The electrical cabinets of a wafer stocker sit behind pairs of low steel doors. Each leaf needs something to seal and latch against, inside its opening.

The opening is 295 mm wide and 610 mm high, between welded steel tubes. It has to come out square, because the leaf has only 2 mm of gap round it. Depths count from the frame's front face. The leaf's folded edges reach 12 mm. On its back, starting from 1.9 mm, is a foam strip 12 mm wide and 15 mm thick when free. The strip's outer edge runs 6 mm inside the opening, and the foam should be squeezed by about a quarter. The latch turns 55 mm from the opening's free side, 285 mm above its bottom. Its cam reaches 50 mm toward that side and pulls forward on a face 17.8 mm deep.

Fitters work on the switchgear through the opening, so keep it wide. The cabinet begins at 30 mm. Yearly number: 120.

Foam all round and a cam at one side call for a continuous rim, so I make it a flat frame in one piece. It is laser-cut from 4.76 mm S235, welded in and powder coated with the wall.

The front face lies 13 mm deep. The foam then has 13 − 1.9 = 11.1 mm instead of 15, a squeeze of 26%, and the leaf's edges stay 1 mm clear. The plate's thickness puts its back at 17.8 mm, where the cam pulls.

The rim is 19 mm wide. The foam's inner edge runs 18 mm inside the opening, so all of it bears. The cam's tip comes to 5 mm from the opening's side and laps the rim by 14 mm. What stays open is 257 × 572 mm.

The outline is 0.1 mm smaller than the opening on every side. In the welding jig the frame therefore spaces the four tubes, and a laser-cut outline keeps the opening square. Four separate strips couldn't do that.

The model, in FreeCAD:

```python
"""Side door rebate: x from the opening's middle, y from the frame's front face, z from the floor, 420 below the opening."""

import FreeCAD as App
import Part
from FreeCAD import Vector

LENGTH = 3340
HEIGHT = 2900
FLOOR_GAP = 60
CORNER = 50
BAR = 30
LONG_SPAN = LENGTH - 2 * CORNER
SLIM_TUBE = (20, BAR, 2)
SHELF_T = 4.76
SKIRT, FASCIA = (FLOOR_GAP + CORNER, 340), (2730, HEIGHT - CORNER)
WALL = (SKIRT[1] + BAR, FASCIA[0] - BAR)
FIELD = (WALL[0] + BAR, WALL[1] - BAR)
ROW_PITCH = 660
ROWS = [(FIELD[0] + k * ROW_PITCH, min(FIELD[0] + (k + 1) * ROW_PITCH - BAR, FIELD[1])) for k in range(4)]


def both(*places):
    return sorted({side * place for place in places for side in (-1, 1)})


def bays(posts, span, width=BAR):
    edges = [-span / 2, *(post + side * width / 2 for post in posts for side in (-1, 1)), span / 2]
    return list(zip(edges[::2], edges[1::2]))


def size(span):
    return span[1] - span[0]


def middle(span):
    return (span[0] + span[1]) / 2


def about(width, centre=0):
    return centre - width / 2, centre + width / 2


PORT_POST_X, STRIP_POST_X, DOOR_POST_X = 305, 707, 985
FRONT_POSTS = both(PORT_POST_X, STRIP_POST_X, DOOR_POST_X)
FRONT_BAYS = bays(FRONT_POSTS, LONG_SPAN)
SIDE_BAY = FRONT_BAYS[-1]
DOOR_DEPTH = 12
SILL_TOP = FIELD[0] + SLIM_TUBE[0]
REBATE = 19
REBATE_Y = (DOOR_DEPTH + 1, DOOR_DEPTH + 1 + SHELF_T)
SIDE_DOOR = ((size(SIDE_BAY) - BAR) / 2, (SILL_TOP, ROWS[0][1]), [670, 900], 705)
WELD_GAP = 0.1


def block(xs, ys, zs):
    return Part.makeBox(size(xs), size(ys), size(zs), Vector(xs[0], ys[0], zs[0]))


def door_frame(door, inset, rim, ys):
    """A rim that runs round inside the door's opening."""
    width, zs, *_ = door
    outer, inner = (
        block(about(width - 2 * margin), ys, about(size(zs) - 2 * margin, middle(zs)))
        for margin in (inset, inset + rim)
    )
    return outer.cut(inner)


def door_rebate(door):
    """The seal bears on its front and the latch's cam turns behind it."""
    return door_frame(door, WELD_GAP, REBATE, REBATE_Y)


result = door_rebate(SIDE_DOOR)
Part.show(result)
```
